A pipe milling robot's arm has two side plates on a centre block; this is the one without gears. Needed: 150 a year.

Datum: lift axis; (forward, up) in mm, depths from the arm's centre plane.

1. Inner face at 15.5, against the block.
2. Pivots at (0, 0) and (78, 0), each with a bush 27 wide and 4.5 long. The turning trunnions end at 22.5.
3. Block threads M4 at (48.5, 7), (53.5, −6), (29, −11); 4 mm dowels at (57.5, −14.5) and (31, 4).
4. A 5 mm thrust pin at (−9.5, −16.5), reaching from 16 to 28. It takes up to 286 N from a rod end 6.2 wide, centred at 18.7, while the arm swings 60°.
5. Fresh grease must get in from outside, through an M10 x 1 plug 8 long.
6. Rear end within radius 25 of the lift axis; outer face within 34.
7. Wet, gritty pipes; the arm must be light and must not catch on pipe edges.

Weight and wet service point to anodised aluminium 6061-T6. At 150 a year it is milled from plate: the outside first, then the inner face with all its seats in one clamping, which keeps the two bush bores true to each other.

The plate is 16 mm thick. Behind each 27 mm bush seat a 25 mm pocket runs to 24 mm from the centre plane, 1.5 mm past the trunnion. It leaves 7.5 mm of metal on the pivot's axis, and about 2.4 mm under the nose's bevel.

A sector 6.5 mm deep is cut from the rear lobe for the swinging rod end. The thrust pin is pressed 6 mm into its floor. The rod loads it 3.3 mm from there: 286 × 3.3 / 12.3 = 77 MPa in the pin.

The outline has lobes of R24.5 and R24 and a waist 36.4 mm high. The nose is bevelled at 45° and the outer edge by 2.3 mm, so that it slides over pipe edges. Screw heads seat 4.5 mm deep and end 0.5 mm below the face.

The part in CadQuery (millimetres):

```python
"""Near cheek. x runs outward from the arm's centre plane, y rearward and z up from the lift axis, so the brief's forward sizes have the opposite sign here."""

from math import atan2, cos, degrees, hypot, radians, sin, sqrt, tan
import cadquery as cq

ARM = 78  # lift axis to front pivot
FREE_LIFT = 60  # degrees that the arm swings
PIN_PRESS = 0.02
DOWEL_PLAY = 0.03
LEAD = 0.4
FINE, RELIEF = 1, 1.5  # pitch of the large threads, and the length of their reliefs
CHEEK_IN, CHEEK_T = 15.5, 16
CHEEK_OUT = CHEEK_IN + CHEEK_T
LOBE_R, NOSE_R, WAIST_R = 24.5, 24, 105
BEVEL = 2.3
NOSE_FLAT_R, NOSE_SLOPE = 8.4, 25  # the flat face ends in a rounded wedge, bevelled at 45 degrees
NEAR_SCREWS = [(-48.5, 7), (-53.5, -6), (-29, -11)]
NEAR_DOWEL, BLIND_DOWEL = (-57.5, -14.5), (-31, 4)
DOWEL_D, DOWEL_SEAT = 4, 5.5
NEAR_SINK = 4.5
GREASE_Y, GREASE_D, GREASE_L, GREASE_SINK = -22, 10, 8, 0.3  # DIN 906 M10 x 1
NEAR_BUSH_D = 27
BUSH_L = 4.5
POCKET_D, POCKET_X = 25, 24  # grease room behind the near bushes
PIN_R, PIN_ANGLE, PIN_D, PIN_L, PIN_X = 19, FREE_LIFT / 2, 5, 12, 16
PIN_Y, PIN_Z = PIN_R * sin(radians(PIN_ANGLE)), -PIN_R * cos(radians(PIN_ANGLE))
NOTCH_R, NOTCH_X, NOTCH_FROM, NOTCH_TO = 15.5, 22, 5, 120  # room for a push rod; degrees from below


def polar(r, angle):
    return r * cos(radians(angle)), r * sin(radians(angle))


def side_plane(x):
    """Sketches on it are drawn in (y, z) and extrude toward +x."""
    return cq.Workplane("YZ", origin=(x, 0, 0))


def reamed(x, at, d, depth):
    """A blind reamed hole toward +x, with the end of its pilot hole."""
    return (
        cq.Workplane("YZ", origin=(x, *at))
        .circle(d / 2).extrude(depth)
        .faces(">X").workplane()
        .circle((d - 0.2) / 2).extrude(0.6)
    )


WAIST_Y = -(ARM ** 2 + (LOBE_R + WAIST_R) ** 2 - (NOSE_R + WAIST_R) ** 2) / (2 * ARM)
WAIST_Z = sqrt((LOBE_R + WAIST_R) ** 2 - WAIST_Y ** 2)
PIVOTS = [(0, 0), (-ARM, 0)]


def cheek_body():
    """Two lobes and a hollow waist."""
    rear, front = degrees(atan2(WAIST_Z, WAIST_Y)), degrees(atan2(WAIST_Z, WAIST_Y + ARM))
    (ry, rz), (fy, fz) = polar(LOBE_R, rear), polar(NOSE_R, front)
    return (
        side_plane(CHEEK_IN)
        .moveTo(ry, -rz)
        .threePointArc((LOBE_R, 0), (ry, rz))
        .threePointArc((WAIST_Y, WAIST_Z - WAIST_R), (fy - ARM, fz))
        .threePointArc((-ARM - NOSE_R, 0), (fy - ARM, -fz))
        .threePointArc((WAIST_Y, WAIST_R - WAIST_Z), (ry, -rz))
        .close()
        .extrude(CHEEK_T)
        .faces(">X").edges().chamfer(BEVEL)
    )


def nose_wedge():
    """The rounded wedge of the nose."""
    r = NOSE_FLAT_R + CHEEK_T + 1
    y, z = polar(r, 90 + NOSE_SLOPE)
    far = (2 * LOBE_R, z + (2 * LOBE_R + ARM - y) * tan(radians(NOSE_SLOPE)))
    return (
        side_plane(CHEEK_IN - 1)
        .moveTo(y - ARM, z)
        .threePointArc((-ARM - r, 0), (y - ARM, -z))
        .lineTo(far[0], -far[1])
        .lineTo(*far)
        .close()
        .extrude(CHEEK_T + 2, taper=45)
    )


def notch():
    """The sector that a push rod sweeps, open at the rim"""
    reach = 2 * LOBE_R
    start, middle, end = NOTCH_FROM - 90, (NOTCH_FROM + NOTCH_TO) / 2 - 90, NOTCH_TO - 90
    return (
        side_plane(CHEEK_IN)
        .moveTo(*polar(NOTCH_R, start))
        .lineTo(*polar(reach, start))
        .lineTo(*polar(reach, middle))
        .lineTo(*polar(reach, end))
        .lineTo(*polar(NOTCH_R, end))
        .threePointArc(polar(NOTCH_R, middle), polar(NOTCH_R, start))
        .close()
        .extrude(NOTCH_X - CHEEK_IN)
        .edges("|X")
        .filter(lambda e: hypot(e.Center().y, e.Center().z) < NOTCH_R + 1)
        .fillet(2.2)
    )


cheek = cheek_body().intersect(nose_wedge()).cut(notch())

# screws, grease plug and through dowel
GREASE_DEPTH = GREASE_SINK + GREASE_L + RELIEF
cheek = (
    cheek.copyWorkplane(side_plane(CHEEK_OUT))
    .pushPoints(NEAR_SCREWS).cboreHole(4.4, 7.4, NEAR_SINK)
    .pushPoints([(GREASE_Y, 0)]).cboreHole(GREASE_D - FINE, GREASE_D, GREASE_DEPTH, GREASE_DEPTH + 2 * FINE)
    .pushPoints([NEAR_DOWEL]).hole(DOWEL_D + DOWEL_PLAY)
)

# blind reamed holes
cheek = cheek.cut(reamed(NOTCH_X, (PIN_Y, PIN_Z), PIN_D - PIN_PRESS, PIN_X + PIN_L - NOTCH_X))
cheek = cheek.cut(reamed(CHEEK_IN, BLIND_DOWEL, DOWEL_D + DOWEL_PLAY, DOWEL_SEAT))

# bush seats with their lead-ins and grease pockets
seat = (
    cq.Workplane("XY")
    .polyline([
        (CHEEK_IN, 0),
        (CHEEK_IN, NEAR_BUSH_D / 2 + LEAD),
        (CHEEK_IN + LEAD, NEAR_BUSH_D / 2),
        (CHEEK_IN + BUSH_L, NEAR_BUSH_D / 2),
        (CHEEK_IN + BUSH_L, POCKET_D / 2),
        (POCKET_X, POCKET_D / 2),
        (POCKET_X, 0),
    ])
    .close()
    .revolve(360, (0, 0, 0), (1, 0, 0))
)
for y, z in PIVOTS:
    cheek = cheek.cut(seat.translate((0, y, z)))

# at y = 7.8 the duct would graze the edge of the bush seat
grease_duct = (
    cq.Workplane(cq.Plane(origin=(CHEEK_IN, 7.81, 0), xDir=(0, 0, 1), normal=(1, -3.5, 0)))
    .circle(2.5 / 2)
    .extrude(29)
)

result = cheek.cut(grease_duct)
```
